Inside a robot's column the harness must come apart at eight in-line connectors. I need the panel that holds them, 100 a year.

It hangs level from two M4 hexagon standoffs, 7 mm across flats, 37 mm left and right of the centre; posts screwed on below clamp it. Each connector snaps into a window 10.7 × 9.1 mm in a 2.5 mm panel. Its ears span 17 mm along the window's long side, which runs front to back. Its latch stands 6.9 mm from the window's middle on one short-axis side, and the body 4.2 mm on the other. Fingers must reach the latches from behind.

The column is 91 mm wide inside. Its rear wall is 40 mm behind the standoffs' line; keep 15 mm free there for leads. In front, stay within 25 mm of that line. Plugging pushes with up to 50 N on one connector. Dry and enclosed.

The connectors' barbs settle the thickness at 2.5 mm. A flat laser-cut S235 panel gives clean windows and needs no bend, because the span is short; it is tumbled and zinc plated.

The windows stand in two columns 18 mm apart, which leaves 1 mm between the 17 mm ears. Along the width they are 16 mm apart, so 5 mm stays free between one latch and the next body. That makes the panel 84 × 38 mm: 3.5 mm clear of each side wall, and about 21 mm free behind for leads.

The weakest section crosses two windows and keeps 16.6 mm of steel. With 50 N on an inner connector the moment there is 50 × 29 × 45 / 74 = 882 N mm, or about 51 MPa, well below the 235 MPa yield. Two 4.5 mm holes take the standoffs' studs.

The part in build123d (millimetres):

```python
"""Coupling shelf."""

from build123d import *

CLEARANCE = {2.5: 2.9, 3: 3.4, 4: 4.5, 5: 5.5, 6: 6.6, 8: 9}


def four(x, y, at=(0, 0)):
    return [(at[0] + i * x, at[1] + j * y) for i, j in ((1, 1), (-1, 1), (-1, -1), (1, -1))]


SHELF = (38, 84, 2.5)
SHELF_POSTS = [(0, -37), (0, 37)]
SHELF_POWER = four(9, 24)
SHELF_SIGNAL = four(9, 8)
COUPLING_WINDOW = (10.7, 9.1, 1.3)


def slab(x0, x1, y0, y1, r=0):
    with BuildSketch() as s:
        with Locations(((x0 + x1) / 2, (y0 + y1) / 2)):
            RectangleRounded(x1 - x0, y1 - y0, r) if r else Rectangle(x1 - x0, y1 - y0)
    return s.sketch


def panel(length, width, r=0, at=(0, 0)):
    return slab(at[0] - length / 2, at[0] + length / 2, at[1] - width / 2, at[1] + width / 2, r)


def disc(d, *points):
    with BuildSketch() as s:
        with Locations(*(points or [(0, 0)])):
            Circle(d / 2)
    return s.sketch


def coupling_windows(points):
    return [panel(*COUPLING_WINDOW, at) for at in points]


def shelf_blank():
    return panel(*SHELF[:2], 6) - coupling_windows(SHELF_POWER + SHELF_SIGNAL) - disc(CLEARANCE[4], *SHELF_POSTS)


with BuildPart() as p:
    extrude(shelf_blank(), SHELF[2])

result = p.part
```
